This plate is the fixed top of a small swivel castor. The datum is its top face, where four spacers bear; they are 5.2 mm over their corners and stand on a 29 × 22.5 mm pattern. An M3 screw comes up through the plate into each, with a head 5 mm across and 2 high on the underside.

Sixteen loose 2.5 mm balls run under the plate on a ring 13.2 mm across, their centres 4.37 mm below the datum. The fork turns beneath them with its top face 4.94 mm below the datum, and its corners sweep 17 mm from the swivel axis. A central pivot, 4.0 mm across, is riveted over the plate; its 5.6 mm shoulder stops 3.8 mm below the datum.

The load is 6 N, from any side as the castor swings. Indoor air, grease on the balls. 10,000 a year.

The screw heads and the fork want the same space. The heads reach to 15.9 mm from the axis and the fork sweeps 17 mm, so a flat plate with the balls directly under it would let the fork strike them. I dish the middle down by 2.8 mm, which leaves 1.9 mm between the heads and the fork.

The plate is 1 mm mild steel, 36.5 × 30 mm, blanked, pressed, then pierced and zinc plated. The same pressing forms the ball race, a groove 0.7 mm deep in the dish's underside, slightly wider in radius than the balls. Dish and groove also stiffen the sheet.

The centre hole is 4.1 mm, so the pivot's shoulder bears on a ring of metal round it. The screw holes are 3.4 mm, to take up scatter against the part above.

The part in build123d (millimetres):

```python
"""Castor plate."""

from math import acos, cos, radians, sin, tan
from build123d import *

M3_FIXING = 3.4  # the holes under screw heads take up the scatter of two cut patterns
CASTOR_PITCH = (29, 22.5)
PLATE_L, PLATE_W, PLATE_CORNER, SHEET_T = 36.5, 30, 3.75, 1
DISH_R, DISH_DEPTH, DISH_SLOPE, DISH_BEND = 11.8, 2.8, 55, 1.2
BALL_D = 2.5
UPPER_RING = 6.6
RACE_DEPTH = 0.7
KING_TAIL_D = 4
CASTOR_HOLES = [(sx * CASTOR_PITCH[0] / 2, sy * CASTOR_PITCH[1] / 2) for sx in (-1, 1) for sy in (-1, 1)]


def outline(*corners, plane=Plane.XZ):
    """A closed outline through corners (u, v) or (u, v, radius)."""
    with BuildSketch(plane) as sketch:
        with BuildLine():
            Polyline(*[c[:2] for c in corners], close=True)
        make_face()
        for c in corners:
            if len(c) == 3:
                fillet(sketch.vertices().sort_by_distance((c[0], c[1], 0))[0], c[2])
    return sketch.sketch


def race_section(inset):
    """The groove that the balls run in (inset = 0), or the bead behind it (inset = SHEET_T), drawn upside down, below z = 0; plate_form turns it over."""
    trough, blend = BALL_D / 2 + 0.1 + inset, SHEET_T + 0.3 - inset
    turn = acos(1 - RACE_DEPTH / (trough + blend))
    half, kink = (trough + blend) * sin(turn), (trough * sin(turn), -inset - blend * (1 - cos(turn)))
    with BuildSketch(Plane.XZ) as section:
        with BuildLine():
            ThreePointArc((UPPER_RING - kink[0], kink[1]), (UPPER_RING, -inset - RACE_DEPTH), (UPPER_RING + kink[0], kink[1]))
            for s in (-1, 1):
                TangentArc((UPPER_RING + s * half, -inset), (UPPER_RING + s * kink[0], kink[1]), tangent=(-s, 0))
            Polyline((UPPER_RING - half, -inset), (UPPER_RING - half, 1), (UPPER_RING + half, 1), (UPPER_RING + half, -inset))
        make_face()
    return section.sketch


def plate_form(down):
    """All that lies above the plate's top face (down = 0) or above its underside (down = SHEET_T)."""
    shift, foot = down * tan(radians(DISH_SLOPE / 2)), DISH_R - DISH_DEPTH / tan(radians(DISH_SLOPE))
    with BuildPart() as form:
        revolve(outline((0, -DISH_DEPTH - down), (foot + shift, -DISH_DEPTH - down, DISH_BEND + down), (DISH_R + shift, -down, DISH_BEND + SHEET_T - down),
                        (PLATE_L, -down), (PLATE_L, 10), (0, 10)), Axis.Z)
        revolve(Location((0, 0, -DISH_DEPTH - SHEET_T), (180, 0, 0)) * race_section(SHEET_T - down), Axis.Z, mode=Mode.SUBTRACT)
    return form.part


with BuildPart() as plate:
    add(plate_form(SHEET_T))
    add(plate_form(0), mode=Mode.SUBTRACT)
    with BuildSketch():
        RectangleRounded(PLATE_L, PLATE_W, PLATE_CORNER)
        Circle((KING_TAIL_D + 0.1) / 2, mode=Mode.SUBTRACT)
        with Locations(*CASTOR_HOLES):
            Circle(M3_FIXING / 2, mode=Mode.SUBTRACT)
    extrude(amount=2 * DISH_DEPTH, both=True, mode=Mode.INTERSECT)

result = plate.part
```
